This upright post carries the drive, electrics and rod arm of an ice fishing stand. From the foot's middle on the front face, x runs forward and y up. It folds forward on an M8 carriage bolt at (0, 55), clamped against an 89 mm wide upright. A base at y = 0, hollowed 5 mm deep from x = -24 to 24, must stop it upright. The arm pivots on an M6 bolt at (-16, 300), and its 10 mm stop bush sits at (17.6, 309.9), taking 97 N. A second M6 bolt in the arm, at (49, 322) when level, is drawn by a magnet in a 22 mm wide block on the post's edge at x = 44.5. At full tip this bolt meets a rubber bumper on the same edge, and with the arm folded it enters a hole in the post's front. The post also carries a 30 mm buzzer in front and a 6 mm reed sensor. A gearbox 46 x 32 x 25 mm, with a 24 mm motor below it, has its shaft at (22, 466). Its front needs 2 mm for a plate. Also inside, with all leads: a cell holder 123 x 58 x 16 mm and a 64 x 48 mm board, reached from behind under covers 87 mm wide. It works wet and at -20 °C; 150 a year.

The gearbox decides the thickness. With 25 mm of gearbox, 2 mm for its plate and 4.5 mm of wood in front, the stack is 31.5 mm, so the post is 32 mm thick pine. It is 89 mm wide to match the upright, and 500 mm high, which leaves 34 mm over the shaft.

The outline and front holes are routed first, then the rooms from the back: 27.5 mm deep for the motor, 20 for the board and 17.7 for the cells. Shallow channels join them, so every lead stays inside. A notch in one edge lets a finger get behind the lower cover.

The carriage bolt's 8 mm square neck is driven into a 7.7 mm seat, so it can't turn under the wing nut. The foot's front corner is cut to a 59.5 mm radius about the hinge so that it can swing; the rear one is bevelled by 17.5 x 16 mm, and the 3 mm of flat left behind the base's hollow is the upright stop. The pivot nut is sunk 12 mm into the back, under the cover. The paint leaves seats bare.

The part in build123d (millimetres):

```python
"""Post."""

from math import atan2, cos, degrees, hypot, radians, sin
from build123d import *

BOARD_W = 89
EASE = 1
LEAD_IN = 0.5
POST_H, POST_T, POST_ROUND = 500, 32, 2
FOOT_CUT_X, FOOT_CUT_Y, FOOT_SWING_R = 17.5, 16, 59.5
HINGE_Y = 55
HINGE_HOLE = 8.5
NECK_SEAT, NECK_DEPTH, NECK_RELIEF, NECK_CORNERS = 7.7, 5.5, 3, 6  # the hinge bolt's square neck is driven in
PIVOT, PIVOT_HOLE = (-16, 300), 6.1
PIVOT_SINK_D, PIVOT_SINK_DEPTH = 22, 12
LOCK_HOLE, LOCK_DEPTH = 7, 6  # takes the bolt of the folded arm
CRANK_AXIS, CRANK_HOLE = (22, 466), 11
VENT, VENT_D = (480, -20), 3
BUMPER = (271.5, -6)  # cushions the bolt over the last half degree of the tip; the stop pin takes the load
BUZZER, BUZZER_ANGLE = (-30, 245), 115
BUZZER_LEAD, BUZZER_LEAD_D = (-29, 258), 4
SENSOR = (31, 290)
SENSOR_HOLE = 6.1
SENSOR_SKIN = 3
FINGER_NOTCH = (31.5, 56, 238, 260, 18, 5.5)
BATTERY_BAY = (-34, 26, 133, 266, 17.7, 5.5)
BOARD_BAY = (-28, 23, 322, 426, 20, 5.5)
MOTOR_BAY = (0.5, 39.5, 393, 482, 27.5, 5.5)
EAR_BED = (-24, 12, 434, 482, 6, 5.5)
WIRE_WAY = (0.5, 12.5, 250, 332, 7, 5.5)
SENSOR_WAY = (3, 35, 286, 294, 10, 3.5)
DRAIN = (12, 20, 100, 142, 3, 3.5)
ROOMS = {"motor bay": MOTOR_BAY, "board bay": BOARD_BAY, "battery bay": BATTERY_BAY, "finger notch": FINGER_NOTCH,
         "ear bed": EAR_BED, "wire way": WIRE_WAY, "sensor way": SENSOR_WAY, "drain": DRAIN}
HEAD_ROOM_D, HEAD_ROOM_DEPTH = 7, 2  # for the motor screws' heads
COVER_SCREWS = [(x, y) for y in (303, 380, 491) for x in (-35, 35)]
DOOR_SCREW = (0, 114)
HOLDER = (-4, 195)
BLOCK_W = 22
BLOCK_SETBACK = 5
BLOCK_SCREW_Y = (312, 359)
PILOT_2 = 1.5
PILOT_3 = 2
INSERT_3 = (3, 8, 6, 2, 4.8)  # thread, length, wood thread and its lead, pilot
ARM_FOLD = 91.5
BUSH_SEAT = 9.9
BOLT_REACH = 65
BOLT_RISE = 22
STOP_R, STOP_ANGLE = 35, 16.5  # from the pivot
STOP_HOLE = 5.2
STOP_BORE_DEPTH = 21
GEAR_BOX_L = 46  # gearbox length
GEAR_END = 14.5  # from the shaft to the gearbox's far end
GEAR_HX = 33  # fixing holes, along the gearbox
GEAR_HY = 18  # fixing holes, across
MOTOR_SCREWS = [(x * GEAR_HY / 2, GEAR_END - GEAR_BOX_L / 2 + y * GEAR_HX / 2) for x in (-1, 1) for y in (-1, 1)]
EAR_SCREWS = [(34, -22), (34, 6)]
PCB = (-2.5, 356)
PCB_SCREWS = [(x, y) for x in (-19.5, 19.5) for y in (-27.5, 27.5)]
CELL_PITCH = 15.1
HOLDER_SCREWS = [(-12, -3.5 * CELL_PITCH), (12, 3.5 * CELL_PITCH)]
HALF_W = BOARD_W / 2
BOLT_R, BOLT_ANGLE = hypot(BOLT_REACH, BOLT_RISE), degrees(atan2(BOLT_RISE, BOLT_REACH))
LOCK = (PIVOT[0] + BOLT_R * cos(radians(BOLT_ANGLE - ARM_FOLD)), PIVOT[1] + BOLT_R * sin(radians(BOLT_ANGLE - ARM_FOLD)))
STOP = (PIVOT[0] + STOP_R * cos(radians(STOP_ANGLE)), PIVOT[1] + STOP_R * sin(radians(STOP_ANGLE)))
BUZZER_EAR = 21.5
BUZZER_SCREWS = [(BUZZER[0] + k * BUZZER_EAR * cos(radians(BUZZER_ANGLE)), BUZZER[1] + k * BUZZER_EAR * sin(radians(BUZZER_ANGLE))) for k in (-1, 1)]
POST_FRONT_HOLES = [(*LOCK, LOCK_HOLE, LOCK_DEPTH), (*STOP, BUSH_SEAT, STOP_BORE_DEPTH), *[(*p, PILOT_2, 11) for p in BUZZER_SCREWS]]
POST_BACK_HOLES = [(*SENSOR, SENSOR_HOLE, POST_T - SENSOR_SKIN), (*DOOR_SCREW, INSERT_3[-1], INSERT_3[1] + 2),
                   *[(*p, PILOT_3, 14) for p in COVER_SCREWS],
                   *[(CRANK_AXIS[0] - x, CRANK_AXIS[1] + y, PILOT_3, EAR_BED[4] + 15) for x, y in EAR_SCREWS],
                   *[(PCB[0] - x, PCB[1] + y, PILOT_3, BOARD_BAY[4] + 9) for x, y in PCB_SCREWS],
                   *[(HOLDER[0] - x, HOLDER[1] + y, PILOT_3, BATTERY_BAY[4] + 11) for x, y in HOLDER_SCREWS],
                   *[(CRANK_AXIS[0] + x, CRANK_AXIS[1] + y, HEAD_ROOM_D, MOTOR_BAY[4] + HEAD_ROOM_DEPTH) for x, y in MOTOR_SCREWS]]
POST_THROUGH_HOLES = {"hinge": (0, HINGE_Y, HINGE_HOLE), "pivot": (*PIVOT, PIVOT_HOLE), "crank": (*CRANK_AXIS, CRANK_HOLE), "buzzer lead": (*BUZZER_LEAD, BUZZER_LEAD_D),
                      "stop pin": (*STOP, STOP_HOLE)}
POST_SIDE_HOLES = [(*VENT, VENT_D, 9), (*BUMPER, PILOT_3, 15), *[(y, -BLOCK_SETBACK - BLOCK_W / 2, PILOT_3, 19) for y in BLOCK_SCREW_Y]]  # y, z, diameter, depth


def rounded(corners):
    """A polygon with a radius of its own at each corner."""
    with BuildSketch() as shape:
        Polygon(*[c[:2] for c in corners], align=None)
        for x, y, r in corners:
            if r:
                fillet(shape.vertices().sort_by_distance((x, y, 0))[0], r)
    return shape.sketch


def mouths(piece, *diameters):
    """The rims of these holes on the piece's two faces."""
    levels = piece.edges().group_by(Axis.Z)
    return [rim for rim in (levels[0] + levels[-1]).filter_by(GeomType.CIRCLE) if rim.is_closed and round(2 * rim.radius, 2) in diameters]


def post_outline():
    """The rear corner of the foot is the upright stop; the front one is eased so that it can swing."""
    flat = HALF_W - FOOT_CUT_X
    with BuildSketch() as corner:
        Rectangle(HALF_W, FOOT_CUT_Y, align=Align.MIN)
        with Locations((0, HINGE_Y)):
            Circle(FOOT_SWING_R, mode=Mode.SUBTRACT)
    with BuildSketch() as outline:
        add(rounded([(-flat, 0, 0), (flat, 0, 0), (HALF_W, FOOT_CUT_Y, 0), (HALF_W, POST_H, 3), (-HALF_W, POST_H, 3), (-HALF_W, FOOT_CUT_Y, 0)]))
        add(corner.sketch, mode=Mode.SUBTRACT)
    return outline.sketch


with BuildPart() as post:
    extrude(post_outline(), amount=-POST_T)
    fillet(post.edges().group_by(Axis.Z)[-1], POST_ROUND)
    fillet(post.edges().group_by(Axis.Z)[0], EASE)
    for x0, x1, y0, y1, depth, r in ROOMS.values():
        with BuildSketch(Plane.XY.offset(-POST_T)), Locations((x0, y0)):
            RectangleRounded(x1 - x0, y1 - y0, r, align=Align.MIN)
        extrude(amount=depth, mode=Mode.SUBTRACT)
    with Locations((*PIVOT, -POST_T)):
        Hole(PIVOT_SINK_D / 2, PIVOT_SINK_DEPTH)
    with BuildSketch(), Locations((0, HINGE_Y)):
        Rectangle(NECK_SEAT, NECK_SEAT)
        with GridLocations(NECK_CORNERS, NECK_CORNERS, 2, 2):
            Circle(NECK_RELIEF / 2)
    extrude(amount=-NECK_DEPTH, mode=Mode.SUBTRACT)
    for x, y, d in POST_THROUGH_HOLES.values():
        with Locations((x, y)):
            Hole(d / 2)
    for holes, z in ((POST_FRONT_HOLES, 0), (POST_BACK_HOLES, -POST_T)):
        for x, y, d, depth in holes:
            with Locations((x, y, z)):
                Hole(d / 2, depth)
    chamfer(mouths(post, HINGE_HOLE, PIVOT_HOLE, CRANK_HOLE, LOCK_HOLE, BUSH_SEAT, INSERT_3[-1]), LEAD_IN)
    for y, z, d, depth in POST_SIDE_HOLES:
        with Locations(Location((HALF_W, y, z), (0, 90, 0))):
            Hole(d / 2, depth)

result = post.part
```
